An air shower's hollow side case is 2,000 mm long, 250 deep and 2,150 high. This part forms the left half of its back and its left end, seen from the chamber, and gives the door frame a face to bolt to.

Measure x left from the case's mid-length and y up from the floor.

- At x = 0 it meets the back's other half.
- At x = 930, on the chamber side, it meets a wall panel up to y = 1,680 and the fascia, the sheet above the wall panels, from there to the top. The door frame covers x = 910 to 1,000 and has M5 bolts at x = 970, y = 80, 545, 1,010, 1,475 and 1,940.
- Four welded decks have flanges at y = 0 to 25, 565 to 590, 1,690 to 1,715 and 2,125 to 2,150.

Behind the filters, 700 Pa acts on 740 x 1,100 mm of the back: 570 N. Separate ribs will stiffen that area. Paint will not reach all closed cells inside. The fitted case weighs an estimated 204 kg; the lift limit is 250 kg. We make 200 a year.

One sheet makes the back, the end and a 70 mm return, so the two outer corners at this end are bends and need no weld or sealant. The return ends at x = 930, where the door frame hides its seam with the wall panel and fascia.

It is laser-cut and folded from 1.0 mm galvanised steel. The zinc protects the cells that powder cannot reach. The weight is about (1.0 + 0.25 + 0.07) x 2.15 x 0.001 x 7,850 = 22 kg; 1.5 mm sheet would add 11 kg to a case that has to be lifted. Ribs stiffen the back against the air pressure instead.

Both long edges have lips folded 15 mm inward. They stiffen the edges and give the neighbouring sheets a face to weld to. Each lip is split into three lengths, y = 30 to 560, 595 to 1,675 and 1,720 to 2,120, so the decks' flanges can pass between them.

Five 6.4 mm holes in the return take clinch nuts for the door frame's M5 bolts, as the closed case leaves no access to loose nuts.

CAD program (CadQuery, mm):

```python
"""Plain shell. It is drawn as the right-hand one and then mirrored, so the result lies at negative x: 930 to the left is x = -930.
y is up from the floor; z = 0 is the case's face on the chamber side, and the back is at z = -250."""

import cadquery as cq

LENGTH = 2000
HEIGHT = 2150
CASE = 250  # thickness of a side case
SHEET = 1.0
BEND = 3  # inside radius on the long panels and frames; small pieces are bent to one thickness
FLANGE = 25  # welding flange of decks, partitions and roof
CLINCH = {5: (6.4, 8.7, 2), 6: (8.7, 11, 4)}  # self-clinching nuts: hole, body, height


def row(pitch, count, middle=0):
    return [middle + pitch * (k - (count - 1) / 2) for k in range(count)]


WALL_END = 930  # where wall panels and fascia meet the shell's return, behind the jamb
WALL_TOP = 1680
BLOWER_DECK, UPPER_DECK = 590, 1690  # floor and ceiling of the filter bays
LIP, LIP_BEND, LIP_CLEAR = 15, BEND + SHEET, 5  # the skins meet in lips, which are folded inward between the decks
STOREYS = [(low + LIP_CLEAR, high - LIP_CLEAR) for low, high in ((FLANGE, BLOWER_DECK - FLANGE), (BLOWER_DECK, WALL_TOP), (UPPER_DECK + FLANGE, HEIGHT - FLANGE))]
JAMB_SCREW_YS, JAMB_SCREW_Z = row(465, 5, 1010), -30


def lip(x, z, inward, low, high):
    """A lip along y at the edge x of a sheet that lies toward +x with its outer face on z; inward: 1 for a lip toward +z, -1 for one toward -z."""
    return (
        cq.Workplane("XZ", origin=(0, low, 0))
        .moveTo(x, z + inward * LIP)
        .lineTo(x, z + inward * LIP_BEND)
        .tangentArcPoint((LIP_BEND, -inward * LIP_BEND))
        .lineTo(x + 2 * LIP_BEND, z)
        .lineTo(x + 2 * LIP_BEND, z + inward * SHEET)
        .lineTo(x + LIP_BEND, z + inward * SHEET)
        .tangentArcPoint((-BEND, inward * BEND))
        .lineTo(x + SHEET, z + inward * LIP)
        .close()
        .extrude(-(high - low))
    )


def shell_blank():
    """Half of a case's back, its end, and the return that the door frame is screwed to."""
    end = LENGTH / 2
    outer = BEND + SHEET
    shell = (
        cq.Workplane("XZ")
        .moveTo(LIP_BEND, -CASE)
        .lineTo(end - outer, -CASE)
        .tangentArcPoint((outer, outer))
        .lineTo(end, -outer)
        .tangentArcPoint((-outer, outer))
        .lineTo(WALL_END + LIP_BEND, 0)
        .lineTo(WALL_END + LIP_BEND, -SHEET)
        .lineTo(end - outer, -SHEET)
        .tangentArcPoint((BEND, -BEND))
        .lineTo(end - SHEET, -CASE + outer)
        .tangentArcPoint((-BEND, -BEND))
        .lineTo(LIP_BEND, -CASE + SHEET)
        .close()
        .extrude(-HEIGHT)
    )
    for low, high in STOREYS:
        shell = shell.union(lip(0, -CASE, 1, low, high))
        shell = shell.union(lip(WALL_END, 0, -1, low, high))
    screw_holes = (
        cq.Workplane("XY")
        .pushPoints([(end + JAMB_SCREW_Z, y) for y in JAMB_SCREW_YS])
        .circle(CLINCH[5][0] / 2)
        .extrude(5, both=True)
    )
    return shell.cut(screw_holes)


part = shell_blank()
other_hand = part.mirror("YZ")

result = other_hand
```
